Between a knee motor's drum and its electronics we need a wall that also draws heat from the power transistors. Make 40 a year. The datum is the drum's open end, 100 outside and 97 inside, with four M2.5 threads on a 94.5 circle at 45 degrees. The rotor, 87 across, ends 2.5 inside; its 13 mm hub reaches 7.5 outside. A round board, 78 across, is held at four points on a 68 circle at 45 degrees, its underside 10 outside the datum. The transistors lie in a row 24 above the axis, over a thermal pad 38 x 8 x 2 that wants a fifth of squeeze. A cover with an 81 bore and a cable nose 34 wide, up to 53 above the axis, closes on the wall. Motor leads pass 45.5 above the axis. No joint torque passes through.

As no torque passes, the wall can be thin, but heat has to spread in it, so it is 6061 milled to 2.5 mm. Its outline follows the drum and the nose.

A solid bar, 8 wide and 5.9 high, runs between the two upper board posts under the transistors. It ends 1.6 mm short of the board, which squeezes the 2 mm pad by a fifth. The posts are 6 thick and 7.5 high, tapped M2.5.

On the drum's side the wall is hollowed 1 mm deep and 85 across, which leaves 3.5 mm of room over all but the rotor's rim. The hub passes through a 16 mm hole with 1.5 all round, and the leads through a 29 x 6 slot.

Short ribs, 1.5 high, centre the drum on one face and the cover on the other. They stand only at both sides and below, clear of the leads. The cover's four screws pass through the wall into the drum, so one set holds all three.

The model, in FreeCAD:

```python
"""Rear housing. The drum's open end is z = 32, and z runs outward from the drum; y is up, toward the nose."""

import math
import FreeCAD as App
import Part
from FreeCAD import Vector

CLEAR = {2.5: 2.9, 3: 3.4, 4: 4.5, 5: 5.5, 6: 6.6}
DRUM_D, DRUM_L, DRUM_WALL = 100, 32, 1.5
CASE_PCD = 94.5
PILOT_RIB = 1.5
PILOT_ARC = 30
BACK_HOLLOW = 1
YOKE = (84.6, 87)
HUB_BOSS = 13
BACK_Z = 34.5
COVER_D = 84
COVER_WALL = 1.5
NOSE_W = 34
NOSE_OUT = 53
DRIVER_Z = 42
DRIVER_PCD = 68
DRIVER_POST = 6
LEAD_SLOT = (29, 6, 45.5)  # for the leads of the motor's phases, its thermistor and the sensor of the knee's angle
HEAT_PAD = (38, 8)
HEAT_GAP = 1.6


def polar(radius, angle):
    return (radius * math.cos(math.radians(angle)), radius * math.sin(math.radians(angle)))


def ring_of(pcd, count, start=0):
    return [polar(pcd / 2, start + k * 360 / count) for k in range(count)]


CASE_BOLTS, DRIVER_SCREWS = ring_of(CASE_PCD, 4, 45), ring_of(DRIVER_PCD, 4, 45)
HEAT_PAD_Y = DRIVER_SCREWS[0][1]


def tapered_nose(radius, wide, out):
    """The corners of a nose whose flanks are tangent to a circle."""
    x, y = polar(radius, math.degrees(math.atan2(out, wide / 2) - math.acos(radius / math.hypot(out, wide / 2))))
    return [(x, y), (wide / 2, out), (-wide / 2, out), (-x, y)]


def slot(centres, wide, y, z, high):
    """An upright slot along x, sized by the distance between its ends' centres."""
    x, r = centres / 2, wide / 2
    a, b = Vector(-x, y - r, z), Vector(x, y - r, z)
    c, d = Vector(x, y + r, z), Vector(-x, y + r, z)
    wire = Part.Wire([
        Part.LineSegment(a, b).toShape(),
        Part.Arc(b, Vector(x + r, y, z), c).toShape(),
        Part.LineSegment(c, d).toShape(),
        Part.Arc(d, Vector(-x - r, y, z), a).toShape(),
    ])
    return Part.Face(wire).extrude(Vector(0, 0, high))


DRUM_BORE = DRUM_D - 2 * DRUM_WALL

nose = [Vector(x, y, DRUM_L) for x, y in tapered_nose(DRUM_D / 2, NOSE_W, NOSE_OUT)]
outline = Part.Wire(
    [Part.LineSegment(p, q).toShape() for p, q in zip(nose, nose[1:])]
    + [Part.Arc(nose[-1], Vector(0, -DRUM_D / 2, DRUM_L), nose[0]).toShape()]
)
housing = Part.Face(outline).extrude(Vector(0, 0, BACK_Z - DRUM_L))
corners = [e for e in housing.Edges if e.BoundBox.ZLength > 1 and e.CenterOfMass.y > NOSE_OUT - 0.1]
housing = housing.makeFillet(3, corners)
housing = housing.cut(Part.makeCylinder(YOKE[1] / 2 - 1, BACK_HOLLOW, Vector(0, 0, DRUM_L)))

added = []
for z, outside in ((DRUM_L - PILOT_RIB, DRUM_BORE), (BACK_Z, COVER_D - 2 * COVER_WALL)):  # pilots for the drum and the cover
    base = Vector(0, 0, z)
    ring = Part.makeCylinder(outside / 2 - 0.03, PILOT_RIB, base).cut(
        Part.makeCylinder(outside / 2 - 2, PILOT_RIB, base)
    )
    ring.rotate(Vector(0, 0, 0), Vector(0, 0, 1), 45)  # keeps the seams clear of the arcs
    arms = Part.makeBox(DRUM_D, PILOT_ARC, PILOT_RIB, Vector(-DRUM_D / 2, -PILOT_ARC / 2, z)).fuse(
        Part.makeBox(PILOT_ARC, DRUM_D, PILOT_RIB, Vector(-PILOT_ARC / 2, -DRUM_D, z))
    )
    added += ring.common(arms).Solids
for x, y in DRIVER_SCREWS:
    added.append(Part.makeCylinder(DRIVER_POST / 2, DRIVER_Z - BACK_Z, Vector(x, y, BACK_Z)))
# takes the transistors' heat
added.append(slot(2 * DRIVER_SCREWS[0][0], HEAT_PAD[1], HEAT_PAD_Y, BACK_Z, DRIVER_Z - HEAT_GAP - BACK_Z))
housing = housing.multiFuse(added).removeSplitter()

holes = [
    Part.makeCylinder(HUB_BOSS / 2 + 1.5, DRIVER_Z),
    slot(LEAD_SLOT[0] - LEAD_SLOT[1], LEAD_SLOT[1], LEAD_SLOT[2], 0, DRIVER_Z),
]
holes += [Part.makeCylinder(CLEAR[2.5] / 2, DRIVER_Z, Vector(x, y, 0)) for x, y in CASE_BOLTS]
holes += [Part.makeCylinder(1.25, DRIVER_Z, Vector(x, y, 0)) for x, y in DRIVER_SCREWS]
housing = housing.cut(holes)

result = housing
Part.show(result)
```
